Design the wheel body for a small indoor robot car. It carries a rubber tyre and is pushed by thumb onto a gearmotor's plastic shaft, with no screw or glue. Axial positions are from the tyre's inner face, z = 0, outward positive.

- Shaft: 5.4 mm across with two flats 3.7 mm apart, from a shoulder at z −4 to its end at z 4, narrowing 0.6° a side.
- Tyre: bore 39.1 mm unstretched, to be stretched 0.9 mm; 12.5 mm wide; a groove in the bore at z 6.25, 0.5 mm deep, 3 mm wide at its mouth and 1.5 mm at its root.
- Screw heads reach z −2.35 from radius 19 outward, and a fixed peg z −3 from radius 9.
- Nothing beyond z 15.
- Torque 0.04 N·m; 22 N radial at the tyre.
- It must stay on when the car is lifted, yet come off by hand.
- 10,000 a year.

Ten thousand a year pays for a mould, and ABS is tough enough for a wheel that gets dropped.

The rim is 40 mm across, so the tyre stretches by its 0.9 mm. A 0.5 mm ridge fills the tyre's groove. The mould parts on that ridge: both rim halves get draft, and the tyre hides the gate.

The bore follows the shaft with 0.1 mm play, and its flats carry the torque: 40 N·mm / 3.9 mm of flat width is about 10 N at each flat's edge. Play alone would let the wheel drop off, so a slim crush rib on each flat makes the fit 0.2 mm tight across the pair. The thumb force is to be tested.

The hub reaches back to z −3.5 for 7.5 mm of overlap with the shaft, 0.5 mm short of the shoulder. Five spokes, 3 mm deep, are hollowed from behind to a 1.4 mm face, near the rim's 1.2 mm wall, to limit sink marks.

The model, in CadQuery:

```python
"""Wheel. The tyre's inner face is z = 0."""

import math
import cadquery as cq

SIDES = (-1, 1)  # the bore's two flats, at -y and +y
DRAFT = 0.6  # degrees, on moulded walls
TYRE_W = 12.5
TYRE_Y = 54.5  # inner face, from the middle of the robot
RIM_D, RIM_WALL, RIM_PROUD, RIM_EDGE = 40, 1.2, 0.3, 0.35
BEAD_W, BEAD_H = 3, 0.5  # ridge that keeps the tyre on the rim
SPOKES, SPOKE_T, SPOKE_WALL, SPOKE_EDGE = 5, 3, 1.4, 1
WINDOW_TIP, WINDOW_TIP_R, WINDOW_ANGLE, WINDOW_BULGE = 6, 0.9, 32, 0.5
HUB_D, HUB_PROUD = 9, 0.8
HUB_REACH = 3.5  # toward the gearcase
HUB_DIMPLE_D, HUB_HOLE = 4.4, 2.2
HUB_PLAY = 0.1  # on the shaft's diameter and flats
RIB_R, RIB_PRESS = 0.25, 0.2  # the flats drive; a crush rib on each keeps the wheel on and yields to a thumb
CASE_T = 18.8
SHAFT_D, SHAFT_FLATS, SHAFT_OUT, SHAFT_COLLAR = 5.4, 3.7, 9, 1  # BO motor shaft
CLAMP_T = 1
CLAMP_Y = 50.5  # outer face
CASE_Y = CLAMP_Y - CLAMP_T - CASE_T / 2


def slope(height, angle=DRAFT):
    return height * math.tan(math.radians(angle))


def drafted(diameter, length):
    """A pin or bore with this diameter at z = 0, widening upward."""
    return cq.Workplane(obj=cq.Solid.makeCone(diameter / 2, diameter / 2 + slope(length), length))


def polar(radius, angle):
    return radius * math.cos(angle), radius * math.sin(angle)


def flatted(diameter, flats):
    r, y = diameter / 2, flats / 2
    x = math.sqrt(r**2 - y**2)
    return (
        cq.Workplane("XY")
        .moveTo(x, -y)
        .threePointArc((r, 0), (x, y))
        .lineTo(-x, y)
        .threePointArc((-r, 0), (-x, -y))
        .close()
    )


def shaft_end(play=0):
    """The flatted end of a BO motor shaft, from its shoulder on z = 0."""
    return flatted(SHAFT_D + play, SHAFT_FLATS + play).extrude(SHAFT_OUT - SHAFT_COLLAR, taper=DRAFT)


def wheel_window():
    """One of the openings between the spokes, pointing at the hub along x."""
    edge = RIM_D / 2 - RIM_WALL / 2
    corner = polar(edge, math.radians(WINDOW_ANGLE / 2))
    tip = (WINDOW_TIP + WINDOW_TIP_R, WINDOW_TIP_R)
    return (
        cq.Workplane("XY")
        .moveTo(*tip)
        .threePointArc((WINDOW_TIP + 0.15, 0), (tip[0], -tip[1]))
        .sagittaArc((corner[0], -corner[1]), -WINDOW_BULGE)
        .threePointArc((edge, 0), corner)
        .sagittaArc(tip, -WINDOW_BULGE)
        .close()
    )


def spoke_pocket():
    """The hollow in the back of a spoke."""
    edge, tip = RIM_D / 2 - RIM_WALL - 0.4, HUB_D / 2 + 0.6
    half = math.radians(180 / SPOKES - WINDOW_ANGLE / 2) - (SPOKE_WALL + 0.4) / edge
    corner = polar(edge, half)
    return (
        cq.Workplane("XY")
        .moveTo(*corner)
        .lineTo(tip, 0.8)
        .lineTo(tip, -0.8)
        .lineTo(corner[0], -corner[1])
        .threePointArc((edge, 0), corner)
        .close()
    )


WHEEL_MID = TYRE_W / 2
HUB_SEAT = CASE_Y + CASE_T / 2 + SHAFT_OUT - TYRE_Y  # where the shaft's end stops
HUB_TOP = WHEEL_MID + SPOKE_T + HUB_PROUD

rim, lean = RIM_D / 2, slope(WHEEL_MID + RIM_PROUD)
bore = rim - RIM_WALL
wheel = cq.Workplane("XY", origin=(0, 0, WHEEL_MID)).circle(bore + 0.3).extrude(SPOKE_T)

# windows, widening upward
outline = wheel_window().val()
upper = outline.offset2D(slope(SPOKE_T, 5), "intersection")[0].moved(cq.Location((0, 0, SPOKE_T)))
window = cq.Workplane(obj=cq.Solid.makeLoft([outline, upper])).translate((0, 0, WHEEL_MID))
for i in range(SPOKES):
    wheel = wheel.cut(window.rotate((0, 0, 0), (0, 0, 1), (i + 0.5) * 360 / SPOKES))
wheel = (
    wheel.edges(">Z")
    .filter(lambda e: math.hypot(e.positionAt(0.5).x, e.positionAt(0.5).y) < bore)
    .fillet(SPOKE_EDGE)
)

pocket = spoke_pocket().extrude(SPOKE_T - SPOKE_WALL, taper=3).translate((0, 0, WHEEL_MID))
for i in range(SPOKES):
    wheel = wheel.cut(pocket.rotate((0, 0, 0), (0, 0, 1), i * 360 / SPOKES))

# rim, with the tyre's ridge
edge = WHEEL_MID + RIM_PROUD
half = [(bore - lean, 0), (bore, edge), (rim - lean, edge), (rim, BEAD_W / 2), (rim + BEAD_H - 0.02, BEAD_W / 4), (rim + BEAD_H, 0)]
points = [(r, WHEEL_MID + z) for r, z in half] + [(r, WHEEL_MID - z) for r, z in half[-2:0:-1]]
section = cq.Sketch().polygon(points + points[:1]).vertices(">Y or <Y").fillet(RIM_EDGE)
wheel = wheel.union(cq.Workplane("XZ").placeSketch(section).revolve(360, (0, 0, 0), (0, 1, 0)))

hub = (
    cq.Sketch()
    .polygon([(0, -HUB_REACH), (HUB_D / 2 - 0.2, -HUB_REACH), (HUB_D / 2, WHEEL_MID), (HUB_D / 2, HUB_TOP), (0, HUB_TOP), (0, -HUB_REACH)])
    .vertices(">X and >Y")
    .fillet(0.7)
)
wheel = wheel.union(cq.Workplane("XZ").placeSketch(hub).revolve(360, (0, 0, 0), (0, 1, 0)))

wheel = wheel.cut(shaft_end(HUB_PLAY).translate((0, 0, HUB_SEAT - SHAFT_OUT + SHAFT_COLLAR)))
wheel = wheel.newObject(wheel.faces("<Z").val().innerWires()[0].Edges()).chamfer(0.4)

rib = cq.Workplane("XY", origin=(0, 0, 1.5)).circle(RIB_R).extrude(SHAFT_OUT - SHAFT_COLLAR - 1.2)
for side in SIDES:
    place = cq.Location(
        (0, side * ((SHAFT_FLATS - RIB_PRESS) / 2 + RIB_R), HUB_SEAT - SHAFT_OUT + SHAFT_COLLAR),
        (side * DRAFT, 0, 0),
    )
    wheel = wheel.union(cq.Workplane(obj=rib.val().moved(place)))

dimple = cq.Solid.makeCone(HUB_DIMPLE_D / 2 - 0.3, HUB_DIMPLE_D / 2, HUB_TOP - WHEEL_MID)
wheel = wheel.cut(cq.Workplane(obj=dimple).translate((0, 0, WHEEL_MID)))
wheel = wheel.cut(drafted(HUB_HOLE, WHEEL_MID).rotate((0, 0, 0), (1, 0, 0), 180).translate((0, 0, WHEEL_MID)))

result = wheel
```
